A swinging arm evens out the wire's draw on a winding machine. Its shaft turns in a housing that sits in an upright plate; this is the housing.

- Datum: front face of the plate; rearward is positive. The plate is 10 mm thick with a 30 mm hole. Nothing limits the room behind it.
- The shaft is 8 mm thick from its shoulder at 0 to its end at 37 mm. A locknut needs the last 10 mm.
- It runs in two sealed 608 bearings (8 × 22 × 7). The shoulder bears on the front one at 0.
- Loads, at worst all in one direction: an air cylinder with 216 N at -28 mm, and two strands of wire with 120 N together at -40 mm.
- The arm swings through 86 degrees and must not wobble, since its roller guides the wire.
- Dry air with enamel dust.
- Quantity: 120 a year.

Both loads hang in front of the plate, so the spacing of the bearings decides their load. The plate is only 10 mm thick and has no room for two. The housing therefore carries them through to the rear, with seats at 0 to 7 and 19 to 26 mm. With 19 mm between centres, the front bearing takes (216 × 50.5 + 120 × 62.5) / 19 = 970 N. Side by side, at 7 mm, it would take 2,050 N.

I turn it from C45 bar. The seats are 21.99 mm, a light press for the outer rings. Between them the bore narrows to 18 mm, and its two shoulders hold the outer rings apart without touching the inner ones. The nut then draws the inner rings together and takes out the play.

Outside, a 29.97 mm spigot, 10 mm long, is bonded into the plate's hole. Behind it the body widens to 36 mm, and that shoulder sets the housing square against the plate. The part is blackened.

CAD program (OpenSCAD, mm):

```openscad
// Dancer boss.

$fn = 96;

TIGHT = 0.02;
BOND = 0.03;
BEARING_608 = [8, 22, 7];  // bore, outside diameter, width
SMALL_SEAT = BEARING_608[1] - TIGHT / 2;

edge = 0.5;  // chamfer on the square outside corners

spigot_r = (30 - BOND) / 2;
spigot_end = 10;
head_r = 36 / 2;
height = 26;

seat_r = SMALL_SEAT / 2;
bore_r = 18 / 2;
lower_seat_end = BEARING_608[2];
upper_seat_start = height - BEARING_608[2];

rotate_extrude()
    polygon([
        // outside, from the bottom up
        [seat_r + edge, 0],
        [spigot_r - edge, 0],
        [spigot_r, edge],
        [spigot_r, spigot_end],
        [head_r - edge, spigot_end],
        [head_r, spigot_end + edge],
        [head_r, height - edge],
        [head_r - edge, height],
        // bearing seats and bore, from the top down
        [seat_r + edge, height],
        [seat_r, height - edge],
        [seat_r, upper_seat_start],
        [bore_r + edge, upper_seat_start],
        [bore_r, upper_seat_start - edge],
        [bore_r, lower_seat_end + edge],
        [bore_r + edge, lower_seat_end],
        [seat_r, lower_seat_end],
        [seat_r, edge]
    ]);
```
